Hot high-pressure jets (IP69K) must not get through the seam between the housing of a grease pump and its bottom cover, at −20 to +60 °C and with grease about. The seam's outer edge, in mm from the shaft axis and symmetrical about x = 0, runs (0, −89), (39.5, −89), (42.6, −84), (43.5, −84), radius 38 to (81.5, −46), (88.5, −42), (88.5, 15.8), (101, 21), (101, 120), (0, 120). The cover has a groove 2.4 deep that lies 1 to 3.4 inside this edge, and the housing's flat wall, which covers the first 3 inside the edge, is screwed down until it touches the cover; 4,000 seals a year are needed, from one single-cavity tool at most.

The seal is a closed ring of NBR, which withstands grease, compression moulded to the groove's outline. Cord would need a joint, and a joint is a place to leak.

The section is 1.5 mm wide and 3.2 mm high. Closing the seam presses it to the groove's 2.4 mm, a squeeze of 25%. Rubber keeps its volume, so it spreads to 1.5 × 3.2 / 2.4 = 2.0 mm and still has room in the 2.4 mm groove. A strip as wide as the groove would have 7.7 mm² of section for 5.8 mm² of space, and would hold the seam open.

Centred in the groove, the ring lies 1.45 to 2.95 mm inside the edge, so the 3 mm wall covers its whole free width; squeezed, it reaches 3.2 mm. The mould parts at half height. That puts the flash on the sides, away from the two sealing faces.

CAD program (OpenSCAD, mm):

```openscad
// Cover gasket.

$fn = 192;

PANEL_X = 38.5;
NOSE_X = 81.5;
FLANK_X = 88.5;
SIDE_X = 101;
PANEL_Y = -89;
NOSE_Y = -84;
BACK_Y = 120;
NOSE_R = 38;
GROOVE_FROM = 1;
GROOVE_TO = 3.4;
GASKET_W = 1.5;
GASKET_H = 3.2;

side = (GROOVE_TO - GROOVE_FROM - GASKET_W) / 2;

function both_sides(half) = concat(
    half,
    [for (i = [len(half) - 1 : -1 : 0]) [-half[i][0], half[i][1]]]
);

module nose() {
    hull() {
        for (x = [-1, 1] * (NOSE_X - NOSE_R))
            translate([x, NOSE_Y + NOSE_R]) circle(r = NOSE_R);
        translate([-NOSE_X, NOSE_Y + NOSE_R])
            square([2 * NOSE_X, -NOSE_Y - NOSE_R]);
    }
}

// Nose, panel, flanks and rear box of the base in plan, at the seam.
module footprint(inset) {
    offset(delta = -inset) nose();
    for (half = [
        [[PANEL_X + 1, PANEL_Y], [PANEL_X + 19, -60]],
        [[60, -58], [FLANK_X, -42], [FLANK_X, 34]],
        [[70, 8], [SIDE_X, 21], [SIDE_X, BACK_Y]]
    ])
        offset(delta = -inset) polygon(both_sides(half));
}

module band(outer, inner) {
    difference() {
        footprint(outer);
        footprint(inner);
    }
}

linear_extrude(height = GASKET_H)
    band(GROOVE_FROM + side, GROOVE_TO - side);
```
